A robot's light gripper must stay shut when its power fails, and the worm that closes it has to see to that. It rides on a motor's 4 mm shaft with a flat 0.5 mm deep, between a 9 mm bronze washer and, 24 mm further on, a 14 mm needle bearing that takes the grip's thrust; 15 mm from the washer it meshes with two wheels of module 1 and 19 teeth, one on each side, their axes 15.5 mm from the shaft's. The motor gives 1.5 N m, the thrust reaches 1.9 kN, no axial force may enter the gearbox, and 60 are needed a year, to run in MoS2 grease.

The wheels leave 2 × 15.5 − 19 = 12 mm for the worm's pitch diameter. With one start of module 1 the lead angle is 4.8 degrees, which locks only while the flanks' friction stays above 0.08. That is not sure: 1.5 N m give a thrust of 1.9 kN only at a friction of 0.045, and driving shakes the grip as well. The worm alone may therefore let the grip slip open when the power fails, so the motor's designer is asked for a spring-applied brake that holds 1 N m at the 4 mm shaft, for without any friction the thrust would turn the worm with 1.9 kN × 3.14 mm / 2π = 0.95 N m. On the rotor, before the motor's 150:1 gear, that takes only 7 mN m, from a brake 16 mm across and at most 20 mm long. Only 4 mm are free behind the motor, and its leads need them, so the designers of the hollow shaft that houses it and of the sleeve round that shaft are asked for 20 mm more length. That pushes back the motor that rolls the gripper, which has only 15 mm behind it for its leads, so the arm's tube is to grow by 20 mm too. The slip ring is to give the brake's coil two ways. The worm needs no other shape for the brake, as its flat already carries the motor's 1.5 N m.

The bore is D-shaped, 0.08 mm larger than the shaft, and slides along the flat. The motor can turn the worm but not hold it axially, so the 1.9 kN go into the needle bearing. The body is 23.9 mm long, which leaves 0.1 mm of play between washer and bearing.

The thread is 12.5 mm long, about four turns, on a 9 mm hub. Its ends are bevelled, because feather edges would break off after hardening. On opposite sides the thread is half a pitch out of step, so one wheel turns a tooth to the worm and the other a gap. The angle between the bore's flat and the thread is free, as the motor can stop anywhere.

It is turned and thread-cut from 16MnCr5, then case-hardened, and its flanks are polished to keep friction and wear low. The D is wire-eroded from a drilled 3 mm bore after hardening, so that no warping spoils its fit.

CAD program (build123d, mm):

```python
"""Small worm, along z. The bronze washer's face lies at z = 39, the wheels' axes at z = 54 and the needle bearing's face at z = 63."""

import math
from types import SimpleNamespace as Sizes
from build123d import *

SHAFT_FLAT = 0.5
SMALL = Sizes(block=(50, 22, 3), motor_x=31, motor_pcd=17, motor_screw=2, screw_long=10, motor_pilot=10, back=38, bridge=(67, 73, 11), pivot=(54, 15.5), offset=(16, -9),
              module=1, teeth=19, worm=(48.5, 61), hub=9, shaft=4, thrust=14, wheel=5, crank=3, plate=4, follower=3, pin=3, dowel=(2, 4.2), eye=4,
              crank_hub=6.5, link=95, bows=(2, 4), blade=(24, 78, 7), pad=(51, 24, 5), swing=25,
              bearing=(25, 32, 4), flange=(42, 5), flange_pcd=35, land=27, span=16, body=56, hollow=(22, 50),
              rim=(21.8, 4), seal=2, screw_ring=2.5, ring=(28, 1, 0.7))
NEEDLE_BEARING = 4
X = Vector(1, 0, 0)
Y = Vector(0, 1, 0)
Z = Vector(0, 0, 1)
ADD, CUT = Mode.ADD, Mode.SUBTRACT


def prism(face, start, end, axis="z", mode=ADD):
    """Extrudes a face drawn in (x, y), in (x, z) for axis y, or in (y, z) for axis x."""
    plane, way = {"x": (Plane.YZ, X), "y": (Plane.XZ, Y), "z": (Plane.XY, Z)}[axis]
    extrude(Pos(way * start) * (plane * face), end - start, dir=way, mode=mode)


def half_section(corners):
    """Half of a round piece's section, through corners (diameter, z), or (diameter, z, chamfer)."""
    spots, points = [Vector(c[0] / 2, 0, c[1]) for c in corners], []
    for k, (corner, spot) in enumerate(zip(corners, spots)):
        if len(corner) == 3 and corner[2]:
            points += [spot + (near - spot).normalized() * corner[2] for near in (spots[k - 1], spots[(k + 1) % len(spots)])]
        elif not points or (spot - points[-1]).length > 1e-6:
            points.append(spot)
    return Face(Wire.make_polygon(points))


def turned(*corners, mode=ADD):
    revolve(half_section(corners), Axis.Z, mode=mode)


def d_shape(d):
    """A shaft's section, or its hub's bore, with the flat on +x."""
    x = d / 2 - SHAFT_FLAT
    y = math.sqrt(d * d / 4 - x * x)
    return Face(Wire([Edge.make_three_point_arc((x, y), (-d / 2, 0), (x, -y)), Edge.make_line((x, -y), (x, y))]))


def worm_d(g):
    return 2 * g.pivot[1] - g.module * g.teeth


def worm_end(g):
    return g.bridge[0] - NEEDLE_BEARING - 0.1


def worm_blank(g):
    (start, end), hub = g.worm, g.hub
    bore, tip = g.shaft - 2 * SHAFT_FLAT, worm_d(g) + 2 * g.module
    bevel = (tip - hub) / 2  # takes the feather edges off the thread's ends
    return [(bore, g.back + 1), (hub, g.back + 1), (hub, start), (tip, start + bevel), (tip, end - bevel), (hub, end), (hub, worm_end(g)), (bore, worm_end(g))]


def worm_bore(g):
    """The worm slides on the flat of its motor's shaft, so that the grip's thrust goes into the needle bearing and not into the gearbox."""
    return d_shape(g.shaft + 0.08)


g = SMALL

lead, r, (start, end) = math.pi * g.module, worm_d(g) / 2, g.worm
root, tip, slope = r - 1.25 * g.module, r + g.module, math.tan(math.radians(20))
half = lambda at: lead / 4 + 0.05 + (at - r) * slope
section = Face(Wire.make_polygon([(at, 0, s * half(at)) for at, s in ((root, -1), (tip + 0.2, -1), (tip + 0.2, 1), (root, 1))]))
turn = Solid.sweep(section, Wire([Edge.make_helix(lead, lead, r)]), is_frenet=True)
with BuildPart() as worm:
    turned(*worm_blank(g))
    for k in range(math.floor((start - g.pivot[0]) / lead - 0.5), math.ceil((end - g.pivot[0]) / lead + 0.5)):
        add(Pos(0, 0, g.pivot[0] + k * lead) * turn, mode=CUT)
    prism(worm_bore(g), 0, g.bridge[0], mode=CUT)

result = worm.part
```
